We need the plate that closes the connector room at the back of a welding robot's base and carries its electrical connections. Measure from the middle of the base's machined face, which is 232 wide and 146 high round an opening of 196 × 110.

The plate holds two rectangular sockets. Each needs a cut-out of 82 × 35, has a flange of 113 × 42 and is fixed by four M4 screws at 103 × 32. It also carries a battery door, 86 wide and 102 high, over a window of 60 × 88, with four M4 screws at 73 × 72. An M5 earth terminal goes on the inside.

Everything that passes through must fall within the base's opening. Flat gaskets lie under plate, sockets and door. Plugs are pushed in and tugged by hand; dust and splashes must stay out (IP54). 300 a year.

Socket and door side by side need 113 + 86 = 199 mm, so the full 232 × 146 face is used. The sockets sit one above the other at x = -44, 62 apart, which leaves 20 mm between their flanges. The door is centred at x = 59, with 3.5 mm between it and the socket flanges.

The piece is flat, so it is laser cut from S235, tapped, deburred and powder coated, with the threads and the earth terminal's spot masked. I make it 5 mm thick so that the M4 and M5 threads can be cut straight into it. That gives the M5 earth screw one diameter of thread and avoids loose nuts in a closed room.

Six screws at x = 0 and ±107, y = ±64 run down the middle of the 18 mm rim round the opening and press the gasket on all sides. Their holes are 6.6 for M5 screws, to take up the tolerance of the base. The earth thread at x = 22.5 comes out under the door's gasket, which covers it.

CAD program (build123d, mm):

```python
"""Connector plate. The origin is the middle of its inner face, which lies on the gasket. z points out of the base and y down, so that x runs to the left as seen from outside."""

from dataclasses import dataclass
from build123d import *

PITCH = {3: 0.5, 4: 0.7, 5: 0.8, 6: 1, 8: 1.25, 10: 1.5, 12: 1.75}
CLEAR = {3: 3.4, 4: 4.5, 5: 5.5, 6: 6.6, 8: 9, 10: 11}
PANEL_W = 232
PANEL_H = 146
PANEL_T = 5
DOOR_WINDOW = (88, 60)
DOOR_SCREWS = (36, 36.5)
BOARD_AT = (59, 0)
SOCKETS, SOCKET_CUTOUT, SOCKET_SCREWS = [(-44, -31), (-44, 31)], (82, 35), (51.5, 16)  # 16B rectangular housings, levers outward
EARTH_AT = (22.5, 0)


def on_z(z, way=1, x=0, y=0):
    return Plane((x, y, z), x_dir=(1, 0, 0), z_dir=(0, 0, way))


def spots(face, points):
    return [face.location * Pos(x, y) for x, y in points]


def corners(x, y):
    return [(x, y), (-x, y), (-x, -y), (x, -y)]


def turned(profile, face=Plane.XY):
    """A solid of revolution about the face's normal, from (radius, height) or (radius, height, corner radius) points."""
    return Solid.revolve(Plane.XZ * rounded(profile), 360, Axis.Z).moved(face.location)


def rounded(points):
    """A closed outline through (x, y) or (x, y, corner radius) points."""
    face = Face(Wire.make_polygon([p[:2] for p in points]))
    for p in points:
        if len(p) > 2:
            face = face.fillet_2d(p[2], [face.vertices().sort_by_distance((*p[:2], 0))[0]])
    return face if face.normal_at().Z > 0 else -face


@dataclass(frozen=True)
class Holes:
    """Holes that run down from their places. A blind thread is drilled three pitches deeper, and a dowel's seat 2; sink is a counterbore above the place."""
    places: list
    d: float
    depth: float
    kind: str = "through"  # through, reamed or tapped; with a floor: drilled, dowel (reamed), pin (reamed to its floor) or blind (tapped)
    sink: tuple = ()
    fine: float = 0

    @property
    def pitch(self):
        return self.fine or PITCH[self.d]

    @property
    def drill(self):
        return round(self.d - self.pitch + 0.01, 1) if self.kind in ("tapped", "blind") else self.d - 0.2 * (self.kind in ("reamed", "dowel", "pin"))

    @property
    def drilled(self):
        return self.depth + (3 * self.pitch if self.kind == "blind" else 2 * (self.kind == "dowel"))

    def solids(self):
        top = [(self.d / 2, 0), (self.sink[0] / 2, 0), (self.sink[0] / 2, self.sink[1]), (0, self.sink[1])] if self.sink else [(self.d / 2, 1), (0, 1)]
        tip = [(self.drill / 2, -self.drilled), (self.drill / 2, -self.depth)] if self.drilled > self.depth else []
        hole = turned([(0, -self.drilled), *tip, (self.d / 2, -self.depth), *top])
        return [hole.moved(place) for place in self.places]

    def heads(self, grip=0):
        return [place * Pos(0, 0, grip) for place in self.places]

    def threads(self):
        return [{"male": False, "d": self.d, "pitch": self.pitch, "from": list(p.position), "to": list((p * Pos(0, 0, -self.depth)).position)} for p in self.places]


def machine(*features):
    """Cuts seats and holes from the piece that is being built."""
    for feature in features:
        add(feature.solids(), mode=Mode.SUBTRACT)


PANEL_SCREWS = [(x, y) for x in (-107, 0, 107) for y in (-64, 64)]


def pierced(points, d, t, kind="through"):
    return Holes(spots(on_z(t), points), d, t, kind)


SOCKET_SPOTS = [(x + dx, y + dy) for x, y in SOCKETS for dx, dy in corners(*SOCKET_SCREWS)]
PANEL_SOCKET_HOLES, PANEL_EARTH_HOLE = pierced(SOCKET_SPOTS, 4, PANEL_T, "tapped"), pierced([EARTH_AT], 5, PANEL_T, "tapped")
DOOR_SPOT = Pos(*BOARD_AT) * Rot(0, 0, -90)
PANEL_DOOR_HOLES = Holes([DOOR_SPOT * Pos(x, y, PANEL_T) for x, y in corners(*DOOR_SCREWS)], 4, PANEL_T, "tapped")

with BuildPart() as part:
    with BuildSketch():
        RectangleRounded(PANEL_W, PANEL_H, 8)
        with Locations(*SOCKETS):
            RectangleRounded(*SOCKET_CUTOUT, 4, mode=Mode.SUBTRACT)
        with Locations(DOOR_SPOT):
            RectangleRounded(*DOOR_WINDOW, 3, mode=Mode.SUBTRACT)
    extrude(amount=PANEL_T)
    machine(pierced(PANEL_SCREWS, CLEAR[6], PANEL_T), PANEL_SOCKET_HOLES, PANEL_DOOR_HOLES, PANEL_EARTH_HOLE)

result = part.part
```
